When a carriage is off its base, the outer row of balls on each side would drop out. We want something that keeps one row in and can stay there in service; 1,200 a year. Datum: the carriage's middle, in the plane of the ball centres. The balls are 3.969 mm, with centres at y 23. In service a fixed rail lies beyond them, with a groove 1.5 mm wide whose bottom is at y 26.05. Plastic caps close the carriage's ends, with outer faces at x ±55 and, behind these, tongues that reach y 25.3. Each face has a slot, 0.8 wide and 0.7 deep, from its outer edge at y 23 inward to about y 15. There the cap's wall falls back from the face, 3.5 mm over 4.4. A rubber seal then covers the face, so nothing may stand out of it. It should go in by hand, without tools.

Only the rail's groove is free beyond the balls, so the retainer has to be a wire: 0.6 mm hard 301 stainless, bent in one plane like a wide staple.

The long side runs at y 25.6. Its inner edge is 0.3 mm clear of the balls, and its outer edge stays 0.15 mm off the bottom of the groove, so it touches neither in service.

At x ±54.6 it turns through a 1 mm radius into two legs. They lie in the caps' slots, 0.1 mm below the face, and the seals shut them in. Each leg ends at y 13.8 in a hook 1.2 mm long, turned back by 40° to follow the cap's falling wall. The legs spring apart over the caps and the hooks catch, so no screw or tool is needed.

The part in OpenSCAD (millimetres):

```openscad
// Retaining wire. It runs clear of the balls in the root of the base's track. Its legs spring into the slots of both caps, where the end seals shut them in.

$fn = 96;

CAP_L = 8.5;
SCOOP_Y = 25.3;
WIRE_D = 0.6;
WIRE_R = 1;
WIRE_SLOT = 0.7;
HOOK_Y = 13.8;
HOOK_L = 1.2;
HOOK_ANGLE = 40;
WIRE_X = CAP_L - WIRE_SLOT + WIRE_D / 2;
WIRE_Y = SCOOP_Y + WIRE_D / 2;
TABLE_L = 93;

eps = 0.005;
x = TABLE_L / 2 + WIRE_X;
hook_trim = WIRE_R * tan(HOOK_ANGLE / 2);  // what the hook's bend takes off each leg


// A symmetric shape from its right half.
module both_sides() {
    children();
    mirror([1, 0, 0]) children();
}

// A bend about the origin, from +x towards +y.
module bend(angle) {
    rotate_extrude(angle = angle)
        translate([WIRE_R, 0]) circle(d = WIRE_D);
}

// Top bend, leg and hook, in the carriage's coordinates at the height of the balls.
module wire_end() {
    translate([x - WIRE_R, WIRE_Y - WIRE_R, 0]) bend(90);

    translate([x, HOOK_Y + hook_trim - eps, 0])
        rotate([-90, 0, 0])
            cylinder(d = WIRE_D, h = WIRE_Y - WIRE_R - HOOK_Y - hook_trim + 2 * eps);

    translate([x - WIRE_R, HOOK_Y + hook_trim, 0])
        rotate([0, 0, -HOOK_ANGLE]) {
            bend(HOOK_ANGLE);
            translate([WIRE_R, eps, 0])
                rotate([90, 0, 0])
                    cylinder(d = WIRE_D, h = HOOK_L - hook_trim + eps);
        }
}

module wire() {
    union() {
        translate([0, WIRE_Y, 0])
            rotate([0, 90, 0])
                cylinder(d = WIRE_D, h = 2 * (x - WIRE_R + eps), center = true);
        both_sides() wire_end();
    }
}

wire();
```
